We need 4,800 a year of a small part that lets M2.5 countersunk screws hold two plastic sheets in a wafer pre-aligner without pressing on the plastic: six hold a clear window, six a lamp diffuser. Taking the metal behind each sheet as datum, soft foam fills the first 0.7 mm; the window's outer face is at 3.7 mm and the diffuser's at 2.7, and both have holes of 4.5 mm with a seat of 6.5 mm diameter whose floor is at 2.2 mm. The foam pushes the sheet outward, so the part must stop it at that floor, and the screw's head must end flush with the window; the surroundings are a clean room, wiped with water.

The screw's force has to reach the metal without passing through plastic. So the part is a bush that stands on the metal: the screw clamps the bush, and the bush's collar only stops the sheet.

Both seats have their floor 2.2 mm above the metal, so one bush fits both places. Its stem is 2.2 mm long below a collar of 1.5, 3.7 in all. That is flush with the window, and stands 1 mm proud of the diffuser.

The stem is 4.2 mm across in a hole of 4.5, which leaves the plastic 0.15 mm all round to expand. The screw's 2.9 mm hole leaves a wall of 0.65 mm. The collar is 6.2 mm because the countersink opens to 5.6, and a rim of 0.3 mm has to remain.

I turn it from 303 stainless bar, which cuts freely and suits a bar lathe at 4,800 a year. It is tumbled and passivated, so there is no coating for the screw head to scrape off.

The model, in OpenSCAD:

```openscad
// Window bush. It takes the countersunk head and leads its force past the window or the diffuser, to the metal behind. Its flush face is z = 0.

$fn = 96;

CLEAR = [[2.5, 2.9], [3, 3.4], [4, 4.5]];
SUNK_HEAD = 2.24;  // ISO 10642: the head's diameter over the thread's
EDGE_BREAK = 0.2;
WINDOW_T = 3;
WINDOW_LIFT = 1.2;
MASK_T = 0.5;
BUSH_D = 4.2;
BUSH_COLLAR_D = 6.2;
BUSH_COLLAR_H = 1.5;
FOAM_FITTED = WINDOW_LIFT - MASK_T;
BUSH_H = FOAM_FITTED + WINDOW_T;
eps = 0.01;

module bore(d, depth) {
    translate([0, 0, -depth - eps])
        cylinder(d = d, h = depth + 2 * eps);
}

// The clearance hole and seat of an ISO 10642 screw.
module countersink(d, depth) {
    seat = (SUNK_HEAD - 1) * d / 2;
    bore(lookup(d, CLEAR), depth);
    translate([0, 0, -seat])
        cylinder(r1 = d / 2, r2 = SUNK_HEAD * d / 2 + eps, h = seat + eps);
}

module bush() {
    c = EDGE_BREAK / 2;
    difference() {
        rotate_extrude()
            polygon([
                [0, -BUSH_H],
                [BUSH_D / 2 - c, -BUSH_H],
                [BUSH_D / 2, -BUSH_H + c],
                [BUSH_D / 2, -BUSH_COLLAR_H],
                [BUSH_COLLAR_D / 2, -BUSH_COLLAR_H],
                [BUSH_COLLAR_D / 2, 0],
                [0, 0]
            ]);
        countersink(2.5, BUSH_H);
    }
}

bush();
```
